Housing for a vibratory parts feeder: it stands on a foot and carries the drive. Sizes run from its front end, centreline and underside.

- Foot, below: 40 mm wide, 20 to 190 mm back. Its M4 screws pass up at 83 and 160 mm, 12 mm either side, into a 70 mm wide drive base inside. An M6 screw end rises 1.5 mm at 147 mm.
- End plates, inside: 73 mm wide, 37 mm high, M4 bolts at 11 and 217 mm. The front flange ends at 17 mm.
- Tail plate, below: flat to 226.3 mm, then bent down, M4 bolts at 198 and 217 mm. A hand presses its controls with 50 N, 316 mm back.
- All bolts sit 20 mm either side.
- Above: moving screws come down to 42 mm.

It is earthed, and takes a 4 mm antistatic plug from the right. Indoors; 500 a year.

The housing needs a floor clamped between foot and base, two walls, and an open top for the moving deck. A stock 80 × 40 × 3 mm channel in 6063-T6 gives all three. It is only sawn and drilled, so 500 a year need no tooling.

- Inside it is 74 mm wide, so the end plates and the base drop in. Its 40 mm height covers the plates and stays 2 mm below the moving screws.
- At 226 mm long, it backs the tail plate right up to its bend.
- At the foot's rear end the hand gives 50 × (316 − 190) = 6,300 N·mm. The section modulus at the open edges is about 2,500 mm³, so the stress is about 2.5 MPa.
- The plug's hole is 19.5 mm back and 6.5 mm up. There the plug passes 0.5 mm behind the front flange and 1.5 mm above the floor.
- The channel is anodised. Anodising insulates, so serrated washers bite through it at the bolts, and the plug's hole is kept bare.

The part in FreeCAD (millimetres):

```python
"""Body."""

import FreeCAD as App
import Part
from FreeCAD import Vector

CLEAR = {3: 3.4, 4: 4.5, 6: 6.6}  # clearance holes by thread
BODY_L, BODY_W, BODY_H, BODY_T = 226, 80, 40, 3
ESD_X, ESD_Z, ESD_D = -19.5, 6.5, 4  # takes the 4 mm plug of an antistatic lead
END_HOLE = 11
BOLT_Y = 20
REAR_END_X = -206
FRONT_BOLTS = [(-END_HOLE, y) for y in (-BOLT_Y, BOLT_Y)]
TAIL_BOLTS = [(x, y) for x in (REAR_END_X - END_HOLE, -198) for y in (-BOLT_Y, BOLT_Y)]
FOOT_SCREWS = [(x, y) for x in (-160, -83) for y in (-12, 12)]
TABLE_EDGE = -139
JAW_X = TABLE_EDGE - 8

body = Part.makeBox(BODY_L, BODY_W, BODY_H, Vector(-BODY_L, -BODY_W / 2, 0))
channel = Part.makeBox(
    BODY_L + 2, BODY_W - 2 * BODY_T, BODY_H, Vector(-BODY_L - 1, -BODY_W / 2 + BODY_T, BODY_T)
)
body = body.cut(channel)

holes = [
    Part.makeCylinder(CLEAR[4] / 2, BODY_T + 2, Vector(x, y, -1))
    for x, y in FRONT_BOLTS + TAIL_BOLTS + FOOT_SCREWS
]
holes.append(Part.makeCylinder(CLEAR[6] / 2, BODY_T + 2, Vector(JAW_X, 0, -1)))
holes.append(
    Part.makeCylinder(ESD_D / 2, BODY_T + 2, Vector(ESD_X, -BODY_W / 2 - 1, ESD_Z), Vector(0, 1, 0))
)
body = body.cut(holes)

result = body
Part.show(result)
```
